At the coldest point of a cryopump, below 20 K, this part closes the end of the refrigerator's second cylinder and draws heat out of the pumping array. The array's first dish lies against its flat end face, with six 4.5 mm holes on a 60 mm circle; measured from that face, the 304 cylinder, 31.75 mm outside, ends at 10 mm, and further dishes with 80 mm centre holes surround the part from 15 mm on. It also carries a 40 W heater of 6 × 20 mm and a 9 mm temperature sensor with an M4 screw, both fitted from the side away from the array's first dish, holds helium at up to 28 bar against vacuum, and is needed 500 times a year.

The part is a cold plate and a pressure cap at once. I turn it from oxygen-free copper, which conducts well at this temperature, and braze it to the cylinder.

The plate is 75 mm across, which leaves 2.5 mm to the dishes around it, and 16 mm thick. Its face is flat for the first dish. Six tapped M4 holes go right through, for a long thread in soft copper.

The socket is blind, so no joint in the floor can leak helium into the vacuum. The 10 mm floor sees about 0.75 × 2.8 × (15.9 / 10)² = 5 MPa at 28 bar. The collar holds 35 mm of the cylinder. The end force of 2.8 × 797 mm² = 2.2 kN puts only 0.6 MPa on the braze, and the long joint gives the helium's cold a wide way into the copper.

The heater has a 6.1 mm hole through the plate and an M3 screw from the rim. The sensor's tapped hole is beside the collar.

The model, in build123d:

```python
"""Second station."""

from math import cos, radians, sin
from build123d import *

EDGE_BREAK = 0.4  # chamfer on corners listed as broken; this part lists none
TUBE_2 = 31.75
BRAZE_GAP = 0.1
STATION_2_D = 75
STATION_2_H = 45
STATION_2_FLOOR = 10
STATION_2_R = 30
STATION_T = 16
STATION_SCREWS = 6
SLEEVE = 5
HEATER_D = 6
HEATER_IN = 9.5
DIODE_IN, DIODE_ANGLE = 6, 330  # the temperature sensor sits on the side away from the first dish, so that its leads are laid before the array goes on
Y = Vector(0, 1, 0)


def facing(origin, z_dir, x_dir=None):
    return Plane(origin, x_dir=x_dir, z_dir=z_dir).location


def polar(radius, angle, z=0):
    return radius * cos(radians(angle)), radius * sin(radians(angle)), z


def turned(*profile, broken=()):
    """A body of revolution about z, from (diameter, z) corners, of which the broken ones are chamfered."""
    with BuildPart() as body:
        with BuildSketch(Plane.XZ) as section:
            Polygon(*[(d / 2, z) for d, z in profile], align=None)
            for d, z in broken:
                chamfer(section.vertices().sort_by_distance((d / 2, z, 0))[0], EDGE_BREAK)
        revolve(axis=Axis.Z)
    return body.part


def heat_station(d, height, tube, floor, screw_r, *middle):
    socket = tube + BRAZE_GAP
    collar = round(tube + 2 * SLEEVE)
    with BuildPart() as station:
        add(turned((d, 0), (d, STATION_T), (collar, STATION_T), (collar, height), (socket, height), (socket, floor), *middle))
        with PolarLocations(screw_r, STATION_SCREWS):
            Hole(2)
        with Locations(polar(d / 2 - DIODE_IN, DIODE_ANGLE)):
            Hole(2)
        with Locations((0, HEATER_IN - d / 2)):
            Hole(HEATER_D / 2 + 0.05)
        with Locations(facing((0, -d / 2, STATION_T / 2), -Y)):
            Hole(1.5, HEATER_IN)
    return station.part


result = heat_station(STATION_2_D, STATION_2_H, TUBE_2, STATION_2_FLOOR, STATION_2_R, (0, STATION_2_FLOOR), (0, 0))
```
